- Pulls a drain grab shut: air on its front face drives it back 7.3 mm, and a spring returns it.
- Datum: cylinder axis, z forward, piston in its forward position.
- Cylinder: 40 H8. Forward stop at z = -6, where a 15.6 mm boss projects to z = -9.6. Rear stop: a ring of 35 to 40 mm diameter at z = -21.5.
- Stem: M8 x 1 hollow stud, shoulder at z = -12, end at z = -21, tightened to 5 N m.
- Spring: 11 mm inside, 15 mm outside, pushes on the back face. Its far seat is at z = -41.8.
- Air supply: a fixed 4 mm tube with its tip at z = -29, to be sealed by a 4 x 1.5 O-ring throughout the stroke.
- Cylinder seal: O-ring 36 x 2. Guide: PTFE band 2.5 x 1.5.
- 8 bar, 12 on test; 300 a year.

Stops and stroke fix the back face at z = -14.2, so only 8.2 mm is left for seal and guide. The piston is turned from 6061-T6, with hub, outside and all three grooves cut in one chucking.

The O-ring's groove is 36.45 mm across, an 11% squeeze. The guide band stands at 39.9 mm, just proud of the 39.7 mm metal, so the aluminium doesn't rub. A 0.8 mm dish lets air onto the whole face, and an 18 mm well clears the boss.

The hub has to pass inside the spring, so it is 10.4 mm across and leaves 1.2 mm round the M8 thread. Tightening puts about 3.1 kN through 35 mm², or 90 MPa, which 6061-T6 bears. The hub runs back to z = -33 with the tube's O-ring near its end; at full stroke it still clears the spring's seat by 1.5 mm. Two blind holes in the back take a pin spanner.

CAD program (CadQuery, mm):

```python
"""Piston."""

import math
import cadquery as cq

EDGE = 0.3  # broken edges
LEAD_IN = 0.5  # at the hub's end, outside and in the bore
M8_D = 8
M8_CORE = 7
BORE_D = 40  # H8
BORE_FLOOR = -21.5  # the ring that stops the piston just before the claws' tips meet
COVER_BACK = -6
SEAL_GROOVE_W = 2
STROKE = 7.3
PISTON_D = 39.7
PISTON_FRONT, PISTON_BACK = COVER_BACK, BORE_FLOOR + STROKE
PISTON_DISH_D, PISTON_DISH_DEPTH = 34, 0.8  # lets the air onto the whole face
PISTON_WELL_D, STEM_SHOULDER = 18, -12
HUB_D, HUB_END, HUB_FLOOR, HUB_TAP_END = 10.4, -33, -29, -23  # the stud's 3 kN put 35 MPa of hoop stress in the hub
HUB_BORE, HUB_GROOVE_Z = 4.4, -31.8
SPANNER_HOLE_D, SPANNER_HOLE_DEPTH, SPANNER_HOLE_R = 3, 3, 13
RING_GROOVE_D, RING_GROOVE_W, RING_GROOVE_Z = 36.45, 2.7, -9.7  # 11% squeeze
BAND_GROOVE_Z = -13.3
BAND_GROOVE_D, BAND_GROOVE_W = 36.9, 2.6
TUBE_D = 4
TUBE_GROOVE_D = 6.6


def half_section(points):
    """The half section of a turned piece, from points (diameter, z)."""
    return cq.Workplane("XZ").polyline([(d / 2, z) for d, z in points]).close()


def drill_point(d):
    """Length of a 140 degree drill's point."""
    return d / 2 / math.tan(math.radians(70))


def blind_hole(d, depth):
    """A drilled hole from z = 0 up, with the drill's point."""
    return half_section([(0, 0), (d, 0), (d, depth), (0, depth + drill_point(d))]).revolve(360, (0, 0, 0), (0, 1, 0))


def groove(d, outside, z, w):
    """The ring cut by a groove that begins at z."""
    return half_section([(d, z), (outside, z), (outside, z + w), (d, z + w)]).revolve(360, (0, 0, 0), (0, 1, 0))


dish = PISTON_FRONT - PISTON_DISH_DEPTH
piston = half_section([(0, HUB_END), (HUB_D - 2 * LEAD_IN, HUB_END), (HUB_D, HUB_END + LEAD_IN), (HUB_D, PISTON_BACK),
                       (PISTON_D - 2 * EDGE, PISTON_BACK), (PISTON_D, PISTON_BACK + EDGE), (PISTON_D, PISTON_FRONT - EDGE),
                       (PISTON_D - 2 * EDGE, PISTON_FRONT), (0, PISTON_FRONT)]).revolve(360, (0, 0, 0), (0, 1, 0))
piston = piston.cut(groove(RING_GROOVE_D, BORE_D, RING_GROOVE_Z, RING_GROOVE_W))
piston = piston.cut(groove(BAND_GROOVE_D, BORE_D, BAND_GROOVE_Z, BAND_GROOVE_W))
# dish, well, the stem's thread, room for the feed tube's tip, and its way in
bore = half_section([(0, PISTON_FRONT), (PISTON_DISH_D, PISTON_FRONT), (PISTON_DISH_D, dish), (PISTON_WELL_D, dish), (PISTON_WELL_D, STEM_SHOULDER),
                     (M8_D, STEM_SHOULDER), (M8_D, HUB_TAP_END), (M8_CORE, HUB_TAP_END), (M8_CORE, HUB_FLOOR), (HUB_BORE, HUB_FLOOR),
                     (HUB_BORE, HUB_END + LEAD_IN), (HUB_BORE + 2 * LEAD_IN, HUB_END), (0, HUB_END)]).revolve(360, (0, 0, 0), (0, 1, 0))
piston = piston.cut(bore)
piston = piston.cut(groove(TUBE_D, TUBE_GROOVE_D, HUB_GROOVE_Z, SEAL_GROOVE_W))
# for a pin spanner
for x in (-SPANNER_HOLE_R, SPANNER_HOLE_R):
    piston = piston.cut(blind_hole(SPANNER_HOLE_D, SPANNER_HOLE_DEPTH).translate((x, 0, PISTON_BACK)))

result = piston
```
